Centre block of an acid pump, holding two liquid chambers and their valves; 300 a year.

Datum: centre of the underside; pump axis along x at z 108; front at y -99. Heads, bellows, discs and slip rings mirrored in x.
- Heads: M190 x 4, 30 engaged; rim at x 64, floor at x 120; pull 16.3 kN
- Bellows: 162 outside; keyed 184 flange seals at x 113.5; closed end reaches x 27
- Stop discs: 58, landing at x 23
- Slip rings: M40 x 1.5, nose 36, x 7 to 22.5, round a 30.95 shaft
- Valve stacks at y ±43, one per chamber: floor z 52; 43.6 foot; 50.1 head stepping at z 140; 50.6 cage to z 199; M56 x 2 plug, 51.3 tongue, flush at z 216
- Fittings in front at z 36 and 180: M36 x 2, 30.1 tongue 25 deep, 22 bore
- Tray: four M10, 90 x 140
- 7 bar; hot acids, HF

HF, hot acid and 7 bar call for one solid piece of PTFE without joints: a sintered block, milled, then turned at the collars and valve bores.

- The centre wall is 60 thick, because the 51 valve bores run up between the chambers and leave 4.5 on each side.
- The chambers are 165 across, 1.5 clear of the bellows all round. Their floors are dished 4.5 toward the middle.
- Two 25 passages join each chamber to its valve bore, at z 72 and 123: one near the foot of the valve stack, one under its head.
- The collar's thread ends in a rounded relief, 184.8 across. The head pulls with 16.3 kN, which is 3.0 MPa on that neck.
- A plain 184 pilot starts the head square on its thread, and four keys 3.5 high hold the flange.
- Each valve bore steps from 44 to 50 to 51, so the 50.1 head is tight over its last 7 only.

The part in CadQuery (millimetres):

```python
"""Body."""

import cadquery as cq

HEAD_THREAD = (190, 4)  # M190x4
PLUG_THREAD = (56, 2)  # M56x2
PORT_THREAD = (36, 2)  # M36x2
M10 = (10, 1.5)
M40_FINE = (40, 1.5)
BODY_W, BODY_L, BODY_H = 126, 198, 216
BODY_ROUND, BODY_CHAMFER = 4, 1
AXIS_Z = BODY_H / 2
NOTCH, NOTCH_DEPTH = 20, 12
SCALLOP_X, SCALLOP_R, SCALLOP_DEPTH = -19, 17, 7
SCALLOP_H = 40
COLLAR_X = 113.5  # sealing face at the end of the threaded collars
PILOT_D, PILOT_X, COLLAR_CHAMFER = 184, 104, 3  # a plain end starts the head square on its thread
COLLAR_RELIEF_D, COLLAR_RELIEF_L, COLLAR_RELIEF_R = 184.8, 8, 2.5
KEY_AT, KEY_ID, KEY_H = 61.5, 177, 3.5  # four keys on each collar keep the bellows from turning with the head
CHAMBER_D, CHAMBER_FILLET, WALL_X = 165, 3, 30  # liquid chambers and the centre wall's faces
PASSAGE_D, PASSAGE_Z = 25, (72, 123)  # a chamber fills low, by its inlet ball, and empties high, under its outlet ball
SHAFT_HOLE = 32.5
MOUNT_PITCH, MOUNT_TAPPED, MOUNT_DRILLED = (90, 140), 23, 27  # four M10 underneath, for the bench's screws
PORT_PITCH = 144
PORT_Z = (AXIS_Z - PORT_PITCH / 2, AXIS_Z + PORT_PITCH / 2)  # inlet, outlet
FLOW_D = 22  # bore of a 1 in tube
VALVE_Y, VALVE_FLOOR, VALVE_STEP, RISER_D = 43, 52, 140, 21
LOWER_D, LAND_D, LAND_L, UPPER_D = 44, 50, 8, 51
GALLERY_L = BODY_L / 2 + VALVE_Y + FLOW_D / 2
CAGE_H = 41
INLET_HEAD_H = 18
CAGE_Z = VALVE_STEP + INLET_HEAD_H
PLUG_SEAT = CAGE_Z + CAGE_H
PLUG_TAPPED, PLUG_CHAMFER = 13, 1.3
DISC_D = 58
RECESS_D, STOP_X = DISC_D + 2, 23  # the disc lands in a recess of the centre wall
CONE_D, CONE_H = 104, 4.5  # the closed end thickens toward its hub, and the wall is dished to match
HUB_D = 70
RING_L = 15.5
RING_NOSE_D = 36
RING_TAPPED = 11.3
RING_CORE_L = 13.5
RING_X = STOP_X - RING_L - 0.5
SOCKET_D, SOCKET_L = 30, 25
PORT_TAPPED, PORT_DRILLED = 18, 21


def core(thread):
    """Diameter of the hole that a thread is cut into."""
    return round(thread[0] - thread[1], 1)


body = (
    cq.Workplane("XY")
    .box(BODY_W, BODY_L, BODY_H, centered=(True, True, False))
    .faces("|X").edges().chamfer(BODY_CHAMFER)
)
outline = (
    cq.Workplane("XY")
    .box(2 * BODY_W, BODY_L, BODY_H, centered=(True, True, False))
    .edges(">Z and <Y").fillet(BODY_ROUND)
)
notch = (
    cq.Workplane("XZ", origin=(0, -BODY_L / 2, 0))
    .polyline([(BODY_W / 2 - NOTCH, 0), (BODY_W / 2, 0), (BODY_W / 2, NOTCH)])
    .close()
    .extrude(-NOTCH_DEPTH)
)
body = (
    body.intersect(outline)
    .cut(notch)
    .faces(">Z").workplane(origin=(SCALLOP_X, BODY_L / 2 + SCALLOP_R - SCALLOP_DEPTH, BODY_H))
    .hole(2 * SCALLOP_R, SCALLOP_H)
    .faces("<Z").workplane(origin=(0, 0, 0))
    .rarray(*MOUNT_PITCH, 2, 2)
    .cboreHole(core(M10), M10[0], MOUNT_TAPPED, MOUNT_DRILLED)
)

# Collar with its thread relief and keys
r, x = HEAD_THREAD[0] / 2, BODY_W / 2
relief = COLLAR_RELIEF_D / 2
collar = (
    cq.Workplane("XY", origin=(0, 0, AXIS_Z))
    .moveTo(WALL_X, 0)
    .lineTo(COLLAR_X, 0)
    .lineTo(COLLAR_X, PILOT_D / 2)
    .lineTo(PILOT_X, PILOT_D / 2)
    .lineTo(PILOT_X - COLLAR_CHAMFER, r)
    .lineTo(x + COLLAR_RELIEF_L, r)
    .lineTo(x + COLLAR_RELIEF_L, relief + COLLAR_RELIEF_R)
    .tangentArcPoint((x + COLLAR_RELIEF_L - COLLAR_RELIEF_R, relief), relative=False)
    .lineTo(x + COLLAR_RELIEF_R, relief)
    .tangentArcPoint((x, relief + COLLAR_RELIEF_R), relative=False)
    .lineTo(x, r)
    .lineTo(WALL_X, r)
    .close()
    .revolve(360, (0, 0), (1, 0))
)
collar_end = cq.Workplane("YZ", origin=(COLLAR_X, 0, AXIS_Z))
keys = (
    collar_end.circle(PILOT_D / 2).circle(KEY_ID / 2).extrude(KEY_H)
    .cut(cq.Workplane(collar_end.plane).rect(2 * KEY_AT, 2 * r).extrude(KEY_H))
    .cut(cq.Workplane(collar_end.plane).rect(2 * r, 2 * KEY_AT).extrude(KEY_H))
)

# Chamber with its dished floor, disc recess, slip ring seat, and the passages to the valve bore
r = CHAMBER_D / 2
chamber = (
    cq.Workplane("XY", origin=(0, 0, AXIS_Z))
    .moveTo(WALL_X - CONE_H, 0)
    .lineTo(COLLAR_X, 0)
    .lineTo(COLLAR_X, r + 0.5)
    .lineTo(COLLAR_X - 0.5, r)
    .lineTo(WALL_X + CHAMBER_FILLET, r)
    .tangentArcPoint((WALL_X, r - CHAMBER_FILLET), relative=False)
    .lineTo(WALL_X, CONE_D / 2)
    .lineTo(WALL_X - CONE_H, HUB_D / 2)
    .close()
    .revolve(360, (0, 0), (1, 0))
)
ring_seat = (
    cq.Workplane("XY", origin=(0, 0, AXIS_Z))
    .polyline([
        (0, 0),
        (0, SHAFT_HOLE / 2),
        (RING_X, SHAFT_HOLE / 2),
        (RING_X, RING_NOSE_D / 2),
        (STOP_X - RING_CORE_L, RING_NOSE_D / 2),
        (STOP_X - RING_CORE_L, core(M40_FINE) / 2),
        (STOP_X - RING_TAPPED, core(M40_FINE) / 2),
        (STOP_X - RING_TAPPED, M40_FINE[0] / 2),
        (STOP_X, M40_FINE[0] / 2),
        (STOP_X, RECESS_D / 2),
        (WALL_X, RECESS_D / 2),
        (WALL_X, 0),
    ])
    .close()
    .revolve(360, (0, 0), (1, 0))
)
passages = (
    cq.Workplane("YZ")
    .pushPoints([(-VALVE_Y, z) for z in PASSAGE_Z])
    .circle(PASSAGE_D / 2)
    .extrude(WALL_X)
)

# Stepped valve bore, its throat to the inlet gallery, and the plug's thread
valve_bore = (
    cq.Workplane("XZ", origin=(0, VALVE_Y, 0))
    .polyline([
        (0, PORT_Z[0]),
        (RISER_D / 2, PORT_Z[0]),
        (RISER_D / 2, VALVE_FLOOR),
        (LOWER_D / 2, VALVE_FLOOR),
        (LOWER_D / 2, VALVE_STEP),
        (LAND_D / 2, VALVE_STEP),
        (LAND_D / 2, VALVE_STEP + LAND_L - 1),
        (UPPER_D / 2, VALVE_STEP + LAND_L),
        (UPPER_D / 2, PLUG_SEAT - 0.5),
        (UPPER_D / 2 + 0.5, PLUG_SEAT),
        (core(PLUG_THREAD) / 2, PLUG_SEAT),
        (core(PLUG_THREAD) / 2, BODY_H - PLUG_TAPPED),
        (PLUG_THREAD[0] / 2, BODY_H - PLUG_TAPPED),
        (PLUG_THREAD[0] / 2, BODY_H - PLUG_CHAMFER),
        (PLUG_THREAD[0] / 2 + PLUG_CHAMFER, BODY_H),
        (0, BODY_H),
    ])
    .close()
    .revolve(360, (0, 0), (0, 1))
)

for turn in (0, 180):
    for solid in (collar, keys):
        body = body.union(solid.rotate((0, 0, 0), (0, 0, 1), turn))
    for hollow in (chamber, ring_seat, passages, valve_bore):
        body = body.cut(hollow.rotate((0, 0, 0), (0, 0, 1), turn))

# Inlet and outlet galleries, each with a socket and a thread for its fitting
ports = cq.Workplane("XZ", origin=(0, -BODY_L / 2, 0))
body = (
    body.copyWorkplane(ports)
    .pushPoints([(0, z) for z in PORT_Z])
    .cboreHole(FLOW_D, SOCKET_D, SOCKET_L, GALLERY_L)
    .copyWorkplane(ports)
    .pushPoints([(0, z) for z in PORT_Z])
    .cboreHole(core(PORT_THREAD), PORT_THREAD[0], PORT_TAPPED, PORT_DRILLED)
)

result = body
```
